A guard is wanted over the right front wheel of a standing platform, to keep clothes and fingers off the tyre. Places are given as millimetres outward from the machine's middle, behind the axle, and above the floor. The tyre's radius is 96 and its axle is 96 high; the wheel reaches 288 outward. The guard meets the front cover along (191, −62, 134), (187, −45, 223) and (191, 21, 235). It meets the side cover from there along (305, 33, 213) to (297, 140, 68), and the two come off together. The frame plate's inner face lies 209 outward, with M4 threads at −20 and 10 behind the axle, 160 high. It meets knocks but no steady load. Twenty a year; nothing may stand out beyond 340.

The shape follows from its neighbours' edges, and at 20 a year a mould can't be paid for. It is sintered from PA12 and painted, with an even 3 mm wall.

Flat facets make an arch. Where its free lip crosses over the tyre, it keeps about 106 mm from the axle, which leaves 10 mm outside the tyre, less the wall. At the outer side it runs down beside the wheel, at most 306 mm from the middle.

Toward the front cover the edge stands back 0.6 mm, but from (187, −45, 223) this runs out to nothing at the glued corner (191, 21, 235). The front cover's own edge stands back 0.6 mm too, so at least that gap is left everywhere and the two don't rub or jam. Toward the side cover the edges meet without that gap and are glued, as both come off as one piece.

A web 3.6 mm thick hangs from the roof against the frame plate's inner face. Two M4 screws hold it through 4.5 mm holes, out of sight and away from the tyre.

The part in CadQuery (millimetres):

```python
"""Wheel guard right."""

import cadquery as cq

HEAVY = 4.76
WALL = 3  # printed covers
SEAM = 0.6  # by which a cover stands back from its neighbour
CLEAR = {3: 3.4, 4: 4.5, 5: 5.5, 6: 6.6, 8: 9}  # clearance holes by thread
RAIL_X = 214
WALL_X = 139
RAIL_IN = RAIL_X - HEAVY
WELL_X = WALL_X - 3.6
SKIN = {
    "nose top": (16, -78, 157), "nose side": (88, -74, 116), "apron": (172, -62, 116), "apron end": (191, -62, 134),
    "shoulder": (84, -42, 259), "brow": (172, -18, 258), "crown": (114, 78, 256), "nape": (84, 78, 257), "temple": (156, 88, 228),
    "back in": (84, 78, 80), "back out": (WELL_X, 82, 80), "back mid": (WELL_X, 88, 196),
    "guard front": (187, -45, 223), "guard rear": (191, 21, 235), "guard tip": (305, 33, 213), "guard foot": (297, 140, 68),
    "lip in": (203, -54, 207), "lip out": (306, 22, 200), "lip foot": (204, -62, 131), "lip heel": (299, 125, 66),
    "flank": (291, 147, 186), "sill": (289, 192, 50), "sill end": (261, 295, 50), "haunch": (251, 292, 159),
    "ridge": (152, 209, 178), "ridge end": (152, 333, 143), "well top": (WELL_X, 209, 160), "well end": (WELL_X, 343, 135), "well foot": (WELL_X, 343, 80),
    "gate top": (258, 317, 135), "gate foot": (262, 315, 50),
}
FRONT_COVER = [
    ("nose top", "nose side", "shoulder"), ("nose side", "apron", "shoulder"), ("apron", "brow", "shoulder"), ("apron", "apron end", "guard front", "brow"),
    ("shoulder", "brow", "crown", "nape"), ("brow", "temple", "crown"), ("brow", "guard front", "guard rear"), ("brow", "guard rear", "temple"),
    ("back mid", "crown", "temple"), ("back mid", "back out", "back in", "nape", "crown"),
]
WHEEL_GUARD = [
    ("guard front", "guard tip", "guard rear"), ("guard front", "lip in", "lip out", "guard tip"),
    ("guard front", "apron end", "lip foot", "lip in"), ("guard tip", "lip out", "lip heel", "guard foot"),
]
SIDE_COVER = [
    ("guard rear", "guard tip", "flank"), ("guard rear", "flank", "temple"), ("temple", "flank", "ridge"),
    ("ridge", "flank", "haunch"), ("ridge", "haunch", "ridge end"),
    ("guard tip", "guard foot", "flank"), ("flank", "guard foot", "sill"), ("flank", "sill", "sill end", "haunch"),
    ("haunch", "sill end", "gate foot", "gate top"), ("gate top", "well end", "ridge end", "haunch"),
    ("temple", "ridge", "well top", "back mid"), ("ridge", "ridge end", "well end", "well top"), ("well top", "well end", "well foot", "back out", "back mid"),
]
GUARD_JOINT = ("guard rear", "guard tip", "guard foot")
GUARD_SCREWS = [(-20, 160), (10, 160)]
SEAT = 3.6


def shell(corners, facets, neighbours=(), seam=0, glued=()):
    """A faceted cover of even wall. Facets run anticlockwise as seen from outside; the neighbours' facets mitre its rim, with a seam except at the glued corners."""
    fan = lambda faces: [(f[0], f[k], f[k + 1]) for f in faces for k in range(1, len(f) - 1)]
    at = {name: cq.Vector(*p) for name, p in corners.items()}
    own, whole = fan(facets), fan([*facets, *neighbours])
    sides = [(t[k], t[(k + 1) % 3]) for t in own for k in range(3)]
    rim = [(a, b) for a, b in sides if (b, a) not in sides]
    normal = lambda t: (at[t[1]] - at[t[0]]).cross(at[t[2]] - at[t[0]]).normalized()
    outer, inner = {}, {}
    for name in sorted({n for t in own for n in t}):
        normals, inward = [normal(t) for t in whole if name in t], cq.Vector()
        for _ in range(12):
            inward = inward + sum((n * (-WALL - n.dot(inward)) for n in normals), cq.Vector()) * (1 / len(normals))
        back = sum((normal(t).cross(at[b] - at[a]).normalized() for a, b in rim if name in (a, b) for t in own if a in t and b in t), cq.Vector())
        outer[name] = at[name] + (back * (2 * seam / max(back.Length**2, 0.6)) if name not in glued else cq.Vector())
        inner[name] = outer[name] + inward
    triangles = [[outer[n] for n in t] for t in own] + [[inner[n] for n in reversed(t)] for t in own]
    for a, b in map(sorted, rim):
        triangles += [[outer[a], outer[b], inner[b]], [outer[a], inner[b], inner[a]]]
    faces = [cq.Face.makeFromWires(cq.Wire.makePolygon(t, close=True)) for t in triangles]
    return cq.Workplane(obj=cq.Solid.makeSolid(cq.Shell.makeShell(faces)))


def make_wheel_guard_left():
    guard = shell(SKIN, WHEEL_GUARD, FRONT_COVER + SIDE_COVER, SEAM, GUARD_JOINT)
    front, tip, rear = (cq.Vector(*SKIN[n]) for n in WHEEL_GUARD[0])
    roof = cq.Plane(origin=front, xDir=tip - front, normal=(tip - front).cross(rear - front))
    above = cq.Workplane(roof).workplane(offset=-WALL / 2).rect(400, 400).extrude(200)
    web = (
        cq.Workplane(origin=(RAIL_IN - SEAT, -29, 150))
        .box(SEAT, 18 + 29, 260 - 150, centered=False)
        .edges("|X")
        .fillet(4)
        .cut(above)
    )
    screws = cq.Workplane("YZ", origin=(RAIL_IN, 0, 0)).pushPoints(GUARD_SCREWS).circle(CLEAR[4] / 2).extrude(-SEAT)
    return guard.union(web).cut(screws)


part = make_wheel_guard_left()

result = part.mirror("YZ")
```
